An 8 mm machine cable runs past a drive module with a swinging weight, and this arm holds it out to the side, where the weight can't reach it. It is screwed on top of a bar 22 mm wide with two M3 threads, 9 mm apart and 5 mm from the bar's outer end; the cable's clip hangs on an M5 screw 103 mm out from the line of these threads. Somebody may lean on the cable, so allow 50 N up or down at the clip. The air is clean and dry, and 80 arms are needed a year.

A flat strip does this job without a bend. I cut it by laser from 4.76 mm 304 sheet, 22 mm wide to match the bar and 119 mm long, with a round end about the clip's 5.5 mm hole. Bare stainless steel needs no paint that could flake in a clean room.

The 50 N acts 98 mm beyond the bar's end: 4.9 N m. The full section has 22 × 4.76²/6 = 83 mm³, so it sees 59 MPa; even across the two 3.4 mm screw holes it would be about 90 MPa, against roughly 200 at yield. The tip bends by about 0.4 mm.

The screws feel the lever more than the strip does. They are only 5 mm from the edge about which it tips, so together they hold about 1 kN, or 0.5 kN each, which an M3 can take.

The model, in CadQuery:

```python
"""Link. Holds the machine's cable away from the swinging weight.

Its underside, z = 0, lies on the bar. y counts from the drive module's axis: the bar's outer end is at y = -61, and its threads are at y = -56.
"""

import cadquery as cq

CLEARANCE = {2.5: 2.9, 3: 3.4, 4: 4.5, 5: 5.5, 6: 6.6}
LINK_SHEET = 4.76
LINK_WIDE = 22
LINK_ROOT = -51
LINK_PIN = -159
LINK_SCREW_Y = -56
LINK_SCREWS = 9
LINK_SCREW_PLACES = [(side * LINK_SCREWS / 2, LINK_SCREW_Y) for side in (-1, 1)]

link = (
    cq.Workplane("XY")
    .moveTo(-LINK_WIDE / 2, LINK_PIN)
    .threePointArc((0, LINK_PIN - LINK_WIDE / 2), (LINK_WIDE / 2, LINK_PIN))
    .lineTo(LINK_WIDE / 2, LINK_ROOT)
    .lineTo(-LINK_WIDE / 2, LINK_ROOT)
    .close()
    .extrude(LINK_SHEET)
    .edges("|Z and >Y")
    .fillet(1)
    .faces(">Z")
    .workplane(origin=(0, 0, 0))
    .pushPoints([(0, LINK_PIN)])
    .hole(CLEARANCE[5])
    .pushPoints(LINK_SCREW_PLACES)
    .hole(CLEARANCE[3])
)

result = link
```
